- Joins a mower's cutting disc to the shaft of its motor.
- Datum: the motor's mounting face, with the shaft pointing down.
- Shaft: 8 mm, ends 8.6 mm below the datum, with a flat 1 mm deep over the last 6.6 mm and an M4 thread in its end.
- The motor's collar, 22 mm across, reaches 2 mm down. A fixed plate round it, with a 22.2 mm hole, reaches 3.5 mm down.
- Disc: plastic; its flat top lies 11.1 mm below the datum. It has three 4.5 mm holes on a 25 mm circle, a centring ring of 34.4 mm with small ribs that crush, and a well in the middle, 12.4 mm across and 5.2 mm deep.
- 2,800 rpm, 0.24 N m at most; a lost blade pulls sideways with 17 N.
- The disc must run true and come off from below.
- Wet grass and fertiliser. 60,000 a year.

The disc is plastic, so a metal piece has to take the drive and set the running truth. A flange of 34 mm, 7 mm high, fills the disc's centring ring and presses on its crush ribs. It ends 0.6 mm below the fixed plate. A neck of 14 mm goes on up, 1 mm into the plate's hole, and stops 0.5 mm short of the motor's collar.

The pocket for the shaft has a matching flat over 6.1 mm. At 0.24 N m, the flat's edge sees about 17 MPa. A floor 2.5 mm thick closes the pocket. One M4 screw clamps it to the shaft's end, so the height doesn't depend on a press fit, and its head lies in the disc's well.

A blind pocket with a flat is slow to machine, but powder pressing forms it directly. Stainless powder resists the wet. Only the three M4 holes for the disc are drilled and tapped afterwards.

The part in CadQuery (millimetres):

```python
"""Disc hub. z = 0 is its underside, which lies on the disc's flat top, 11.1 below the motor's mounting face; z points up to the motor."""

import math
import cadquery as cq

DISC_PCD = 25


def d_hole(d, flats, z0, z1):
    """The cutter of a round hole with one flat, so far across."""
    reach = flats - d / 2
    half = math.sqrt((d / 2) ** 2 - reach**2)
    return (
        cq.Workplane("XY", origin=(0, 0, z0))
        .moveTo(reach, -half)
        .lineTo(reach, half)
        .threePointArc((-d / 2, 0), (reach, -half))
        .close()
        .extrude(z1 - z0)
    )


DISC_HUB, HUB_FLOOR = (34, 7, 14, 8.6), 2.5  # flange: diameter and height; neck: diameter and top; the floor is clamped to the shaft's end


def disc_hub_blank():
    d, high, neck, top = DISC_HUB
    return (
        cq.Workplane("XY")
        .circle(d / 2)
        .extrude(high)
        .union(cq.Workplane("XY").circle(neck / 2).extrude(top))
        .cut(d_hole(8.04, 7.04, HUB_FLOOR, top))
        .cut(cq.Workplane("XY").circle(4.3 / 2).extrude(HUB_FLOOR))
    )


disc_screws = cq.Workplane("XY").polarArray(DISC_PCD / 2, 60, 360, 3).circle(4 / 2).extrude(DISC_HUB[1])

result = disc_hub_blank().cut(disc_screws)
```
